Each front castor of a pallet truck moves up and down on a spring. This part joins the castor to its guide.

Heights are from the castor's seating face, at the normal ride height:

- Castor: M12 stud, 18 mm long, screwed in from below. Its wheel trails 25 mm behind the stud's axis.
- Guide: two dry bushes of 20 mm bore, at 23 to 43 mm and 52 to 72 mm. The guide's lower end is at 22 mm and the deck's top at 74 mm.
- Spring: 46 mm outside diameter, standing between heights 6 and 56 mm.
- Travel: 16 mm up and 4 mm down, with a solid stop at each end. An M12 lock nut with a 3 mm washer on top sets the lower stop.
- Load: up to 1.5 kN upward, with 0.7 kN sideways at the floor, 94 mm below the seating face.
- Both screw joints must be tightened with spanners.

The sideways force is the hard case. At the lower bush it bends the stem with 0.7 kN x 116 mm = 81 N m. The upward load acts at the trailing wheel and can add 1.5 kN x 25 mm = 38 N m, which makes 119 N m. The M12 thread hollows the stem there, yet the stress is only about 175 MPa. Heat-treated 42CrMo4 has ample margin and gives the bushes a good running surface at 19.96 mm.

A 50 mm collar, 6 mm thick, carries the spring. It also makes the upper stop: it meets the guide's end after 16 mm. At the top, a shoulder at 78 mm seats the washer, which lands on the deck after 4 mm of drop. The nut clamps against that shoulder, so tightening it can't change the travel.

The lower thread is 22 mm deep, 4 mm more than the castor's stud needs. Above the shoulder, a short relief lets the M12 thread finish cleanly.

It is turned from bar, then two flats 46 mm apart are milled on the collar for a spanner. Zinc plating protects it.

The model, in build123d:

```python
"""Castor stem. A spanner holds its flats while the castor and the nut are tightened."""

import math
from build123d import *

SIDES = (-1, 1)
PITCH = {3: 0.5, 4: 0.7, 5: 0.8, 6: 1.0, 8: 1.25, 10: 1.5, 12: 1.75, 16: 2.0}
PIN_PLAY = 0.04
DECK_Z = 168
STEM_Z = 94
STEM_COLLAR = 6
CASTOR_TRAVEL = (-4, 16)
STEM_FLATS = 46


def outline(corners):
    """A face from corners (x, y) or (x, y, radius)."""
    area = sum(a[0] * b[1] - a[1] * b[0] for a, b in zip(corners, corners[1:] + corners[:1]))
    with BuildSketch() as sketch:
        Polygon(*[p[:2] for p in corners[:: 1 if area > 0 else -1]], align=None)
        for p in corners:
            if len(p) > 2 and p[2]:
                fillet(sketch.vertices().sort_by_distance((p[0], p[1], 0))[0], p[2])
    return sketch.sketch.face()


def oblong(x0, x1, y0, y1, radius=0):
    return outline([(x0, y0, radius), (x1, y0, radius), (x1, y1, radius), (x0, y1, radius)])


def pocket(face, z0, z1, plane=Plane.XY, taper=0):
    return extrude(plane.offset(z0) * face, abs(z1 - z0), dir=plane.z_dir * (z1 - z0), taper=taper, mode=Mode.SUBTRACT)


def turned(profile, mode=Mode.ADD):
    """Revolves corners (radius, z) about z."""
    return revolve(Plane.XZ * outline(profile), Axis.Z, mode=mode)


def holes(d, centres, z0=-2000, z1=2000, plane=Plane.XY):
    with Locations(*[plane.location * Pos(*c, (z0 + z1) / 2) for c in centres]):
        Cylinder(d / 2, abs(z1 - z0), mode=Mode.SUBTRACT)


def blind_taps(d, centres, face, end, plane=Plane.XY):
    """Threads from face to end, drilled three pitches deeper."""
    holes(d, centres, face, end, plane)
    holes(d - PITCH[d], centres, face, end + math.copysign(3 * PITCH[d], end - face), plane)


STEM_SHOULDER = DECK_Z - CASTOR_TRAVEL[0] - STEM_Z
STEM_THREAD, STEM_RELIEF, STEM_TAP = 20, 4, 22


def castor_stem_blank():
    r, top = (20 - PIN_PLAY) / 2, STEM_SHOULDER + STEM_THREAD
    with BuildPart() as stem:
        turned([(0, 0), (24, 0), (25, 1), (25, STEM_COLLAR - 0.5), (24.5, STEM_COLLAR), (r, STEM_COLLAR), (r, STEM_SHOULDER - 0.7), (r - 0.7, STEM_SHOULDER),
                (4.7, STEM_SHOULDER), (4.7, STEM_SHOULDER + STEM_RELIEF), (6, STEM_SHOULDER + STEM_RELIEF), (6, top - 1.2), (4.8, top), (0, top)])
        blind_taps(12, [(0, 0)], 0, STEM_TAP)
    return stem.part


with BuildPart() as stem:
    add(castor_stem_blank())
    for s in SIDES:
        pocket(oblong(-STEM_FLATS, STEM_FLATS, s * STEM_FLATS / 2, s * STEM_FLATS), 0, STEM_COLLAR)

result = stem.part
```
